Ions leave an RF plasma through this electrode. It stands at 1,200 V, reaches about 550 °C and faces a second grid, 0.9 mm away, at -180 V. That grid is cooler and will copy your form and hole pattern. Heat must never close the gap. Beam: 220 mm across. Gases: argon, oxygen, nitrogen. 40 a year.

The rim lies on a steel ring, 236 mm bore and 324 mm outside. On a 290 mm circle:
- 16 ceramic balls of 6 mm, every 22.5° from 7.5°, press the rim down with about 43 N each and must also centre it, while letting it grow;
- 16 more, every 22.5° from -7.5°, pass through untouched;
- eight M4 screws pass, every 45° from 0°.

Four 3 mm pins at -180 V reach into the rim's level on a 274 mm circle, every 90° from 22.5°. Two 3 mm jig pins: 304 mm circle, 101.25° and 281.25°.

Heat and oxygen settle the material: graphite would burn, while molybdenum keeps its strength and grows little. A flat sheet could buckle toward the other grid, so the middle is dished 9.7 toward the plasma, on a 700 radius. Growing hotter than its partner, it then moves away from it.

The sheet is 0.5 thick. Holes of 1.5 at 1.9 pitch leave webs of 0.4 and 57% open area.

The flat rim is 312 across. Each pressing ball sits in a radial slot, 2.5 wide and 4.5 long: sixteen slots centre the grid and let it grow outward. Clear holes of 8 keep it off the passing balls and the four pins, and 10 mm holes clear the screws.

It is spun hot and stress-relieved. Only then are holes and slots cut, in one set-up, because forming would shift them, and the pattern must sit true to the slots within 0.05.

The part in CadQuery (millimetres):

```python
"""Screen grid."""

from math import atan2, cos, degrees, hypot, radians, sin, sqrt
import cadquery as cq

STATIONS = 8  # M4 screws through the rim
BETWEEN = 180 / STATIONS
GRID_D = 312
GRID_T = 0.5
BEAM_D = 220
DISH_D, DISH_R = 232, 700  # toward the plasma, so that heat opens the gap, by 0.5 at full power
SCREEN_HOLE_D = 1.5
SCREEN_PITCH = 1.9
DRAWN_EVERY = 4  # all beam holes are drilled; every fourth of every fourth row is drawn
STACK_R, STACK_CLEAR_D = 145, 10  # circle of the balls and stack screws
JIG_R, JIG_D = 152, 3  # pins of the stacking jig
BALL_PASS_D = 8
PRESS_SLOT_W, SLOT_TRAVEL = 2.5, 2  # radial seats let the rims grow
DOWELS = 4
DOWEL_R = 137


def angles(count, start=0):
    return [start + 360 * i / count for i in range(count)]


def circle(radius, count, start=0):
    return [(radius * cos(radians(a)), radius * sin(radians(a))) for a in angles(count, start)]


STACK_SCREWS = circle(STACK_R, STATIONS)
SCREEN_BALLS = circle(STACK_R, 2 * STATIONS, BETWEEN / 3)
ACCEL_BALLS = circle(STACK_R, 2 * STATIONS, -BETWEEN / 3)
GRID_DOWELS = circle(DOWEL_R, DOWELS, BETWEEN)
JIG_PINS = circle(JIG_R, 2, 90 + BETWEEN / 2)


def spokes(points):
    """A place at each point, with its x pointing away from the axis."""
    return [cq.Location(cq.Vector(x, y, 0), cq.Vector(0, 0, 1), degrees(atan2(y, x))) for x, y in points]


def beam_holes(pitch, every=1):
    count = int(BEAM_D / SCREEN_PITCH / every)
    steps = [every * i for i in range(-count, count + 1)]
    lattice = [(i + j / 2, j * sqrt(3) / 2) for j in steps for i in steps]
    return [(u * pitch, v * pitch) for u, v in lattice if hypot(u, v) * SCREEN_PITCH <= BEAM_D / 2]


def dish_z(radius):
    return sqrt(DISH_R**2 - (DISH_D / 2) ** 2) - sqrt(DISH_R**2 - radius**2)


SCREEN_GRID = (SCREEN_HOLE_D, SCREEN_PITCH, ACCEL_BALLS + GRID_DOWELS, [(PRESS_SLOT_W, SCREEN_BALLS)])


def grid(hole_d, pitch, passing, seats):
    """Its own balls press it on its support and the other grid's pass through, so that no ball touches both grids."""
    middle = DISH_D / 4
    sheet = (
        cq.Workplane("XZ")
        .moveTo(0, dish_z(0))
        .threePointArc((middle, dish_z(middle)), (DISH_D / 2, 0))
        .lineTo(GRID_D / 2, 0)
        .lineTo(GRID_D / 2, GRID_T)
        .lineTo(DISH_D / 2, GRID_T)
        .threePointArc((middle, GRID_T + dish_z(middle)), (0, GRID_T + dish_z(0)))
        .close()
        .revolve(360, (0, 0), (0, 1))
        .copyWorkplane(cq.Workplane("XY"))
    )
    for diameter, points in ((STACK_CLEAR_D, STACK_SCREWS), (BALL_PASS_D, passing), (JIG_D, JIG_PINS)):
        sheet = sheet.pushPoints(points).circle(diameter / 2).cutBlind(GRID_T)
    for width, points in seats:
        sheet = sheet.pushPoints(spokes(points)).slot2D(SLOT_TRAVEL + width, width).cutBlind(GRID_T)
    return sheet.pushPoints(beam_holes(pitch, DRAWN_EVERY)).hole(hole_d, GRID_T - dish_z(0))


result = grid(*SCREEN_GRID)
```
